400 a year are needed of the plate that closes the rear of a controller case and carries its fan. Take x right and y up from the case's middle, seen from the front.

The case is 105 wide and 110 high, with 2.5 mm walls, 4 mm corner radii and M3 threads at x ±36, y ±50.5. It is bare, earthed aluminium with mains voltage inside. A power supply fills x -50 to -12, and a circuit board stands at x 42.5.

The fan, 60 x 60 x 25 with M4 holes on a 50 mm square, sits outside. Loose wires inside must not reach its blades. Two 6.3 mm leads leave through M12 glands, 15 mm across flats, and the fan's own through a grommet for a 12 mm hole. A 25.4 mm ribbon cable leaves along the inside of the bottom wall, centred at x 5, with its plugs already fitted. A clamp just inside the plate holds the ribbon's middle 2.3 mm above that wall.

The plate must hold the fan, guard it from the wires and let four cables through. All of this can be cut in one flat sheet, so it is laser-cut from 1.5 mm 5052 and tumbled to take off burrs that could cut insulation. It stays uncoated, so it touches the earthed case metal to metal.

The fan is centred at x -14, y 16. Its frame then ends at x 16 and y -14, which leaves the right and lower parts free for cables. The glands sit there, at (6, -32) and (30, -6), at least 5 mm from the frame, and the grommet is at (30, 36).

In front of the blades the sheet itself is the guard: three rings of slots 4.5 mm wide, crossed by 3 mm bars.

The ribbon passes a notch 31.4 mm wide and 7.1 mm deep, which is 4.6 mm more than the case's wall. The notch is open at the lower edge, so the plate goes on over the ribbon and no plug has to be threaded through.

The model, in build123d:

```python
"""Controller back."""

from build123d import *

def corners(dx, dy, x=0, y=0):
    return [(x + i * dx, y + j * dy) for j in (-1, 1) for i in (-1, 1)]


CLEAR = {3: 3.4, 4: 4.5, 5: 5.5, 6: 6.6, 8: 9}
GROMMET_HOLE = 12
GLAND_D = 12
GLAND_HOLE = GLAND_D + 0.3
RIBBON, RIBBON_H = (25.4, 0.95), 2.3  # 20 ways, and their height in the clamp
SHEET = 1.5
RIBBON_X = 5
CASE_W = 105
CASE_H = 110
CASE_WALL = 2.5
CASE_SCREWS = corners(36, 50.5)
CASE_GLANDS = [(6, -32), (30, -6)]
CASE_GROMMET = (30, 36)
CONTROLLER_FAN_AT = (-14, 16)
COOLER_SCREWS = corners(25, 25)
CUT = Mode.SUBTRACT
MIDDLE = [(0, 0)]


def rod(d, z0, z1, spots=MIDDLE, on=Plane.XY, mode=Mode.ADD):
    with BuildSketch(on.offset(z0)) as circles:
        with Locations(*spots):
            Circle(d / 2)
    extrude(circles.sketch, z1 - z0, dir=on.z_dir, mode=mode)


def bore(d, z0, z1, spots=MIDDLE, on=Plane.XY):
    rod(d, z0, z1, spots, on, CUT)


def pad(w, h, z0, z1, spots=MIDDLE, radius=0, on=Plane.XY, mode=Mode.ADD):
    with BuildSketch(on.offset(z0)) as outlines:
        with Locations(*spots):
            RectangleRounded(w, h, radius) if radius else Rectangle(w, h)
    extrude(outlines.sketch, z1 - z0, dir=on.z_dir, mode=mode)


def pocket(w, h, z0, z1, spots=MIDDLE, radius=0, on=Plane.XY):
    pad(w, h, z0, z1, spots, radius, on, CUT)


def guard_slots(on):
    """A fan's finger guard, cut in sheet."""
    with BuildSketch(on) as rings:
        for radius in (28.5, 22, 15.5):
            Circle(radius)
            Circle(radius - 4.5, mode=CUT)
        for angle in (45, -45):
            Rectangle(60, 3, rotation=angle, mode=CUT)
    extrude(rings.sketch, SHEET, mode=CUT)


with BuildPart() as back:
    pad(CASE_W, CASE_H, -SHEET, 0, radius=4)
    guard_slots(Plane((*CONTROLLER_FAN_AT, -SHEET)))  # it keeps the wires out of the fan
    bore(CLEAR[4], -SHEET, 0, COOLER_SCREWS, Plane((*CONTROLLER_FAN_AT, 0)))
    bore(CLEAR[3], -SHEET, 0, CASE_SCREWS)
    bore(GLAND_HOLE, -SHEET, 0, CASE_GLANDS)
    bore(GROMMET_HOLE, -SHEET, 0, [CASE_GROMMET])
    pocket(RIBBON[0] + 6, 2 * (CASE_WALL + 2 * RIBBON_H), -SHEET, 0, [(RIBBON_X, -CASE_H / 2)], 2)  # the ribbon's notch

result = back.part
```
